- Keeps grinding dust and spatter off a 10 mm steel track rod, just ahead of the rollers that run on it.
- Datum: the rod's axis. The rod lies in an aluminium groove; the groove's lips reach 2.3 mm from the axis toward the wiper, and only the rod beyond them is bare.
- The wiper sits on a flat face square to the rod, held by one M4 screw 14.5 mm from the axis, with a 9 mm washer. The face begins 8 mm from the axis, or 6.5 mm where there is an end stop.
- It must allow setting against the rod, and again after wear.
- In some places it also meets the end of the track first: a steel ear that reaches 9.5 mm from the axis toward the screw. Two wipers share up to 320 N there.
- Speed 4,000 mm/min.
- 3,200 a year.

It has to touch the rod all round its bare side without scoring it, and soften a stop. That is rubber: flat NBR sheet, 3 mm thick, cut with a steel-rule die, which suits 3,200 small flat pieces a year.

The outline is 24 x 14 mm. Its inner edge lies 2.5 mm from the rod's axis, 0.2 mm clear of the groove's lips. An arc of 9.6 mm diameter is cut into that edge, so the rubber presses on the 10 mm rod by 0.2 mm.

The screw's hole is a slot, 4.5 wide and 6.5 long. It leaves room for 1 mm of setting each way, and the washer covers it. Toward the rod, though, the inner edge meets the groove's lips after 0.2 mm, so as drawn the wiper can make up only that much wear. To go further, up to the slot's 1 mm, that edge must first be trimmed with a knife by as much as the wiper is to move in.

At the end stop, the rubber is squeezed only where the ear overlaps the face behind it: 9.5 - 6.5 = 3 mm over the wiper's 14 mm, or 42 mm². At 160 N that is about 4 MPa. This is hard on a thin sheet, so it is for occasional knocks, and its life there is to be tested.

The model, in CadQuery:

```python
"""Rod wiper. Rubber, set against the rod in its slot; at an end stop it is the buffer too.

The origin is on the screw's axis, at the face that the wiper sits on; the rod's axis is parallel to z, at x = -14.5.
"""

import cadquery as cq

RAIL_HALF = 122
ROD_D, ROD_SUNK = 10, 1.5  # the rod's middle lies under the surface
RAIL_ROD_X = RAIL_HALF - ROD_SUNK
PLATE_T = 3
WIPER_SCREW_X, WIPER_X, WIPER_H, WIPER_PRESS, WIPER_SET = 135, (123, 147), 14, 0.2, 1
CLEAR = {3: 3.4, 4: 4.5, 5: 5.5, 6: 6.6}

WIPER_REACH = WIPER_SCREW_X - RAIL_ROD_X

wiper = (
    cq.Workplane("XY")
    .rect(WIPER_X[1] - WIPER_X[0], WIPER_H)
    .extrude(PLATE_T)
    .edges("|Z")
    .fillet(1)
    .pushPoints([(-WIPER_REACH, 0)])
    .circle(ROD_D / 2 - WIPER_PRESS)
    .cutBlind(PLATE_T)
    .pushPoints([(0, 0)])
    .slot2D(2 * WIPER_SET + CLEAR[4], CLEAR[4])
    .cutBlind(PLATE_T)
)

result = wiper
```
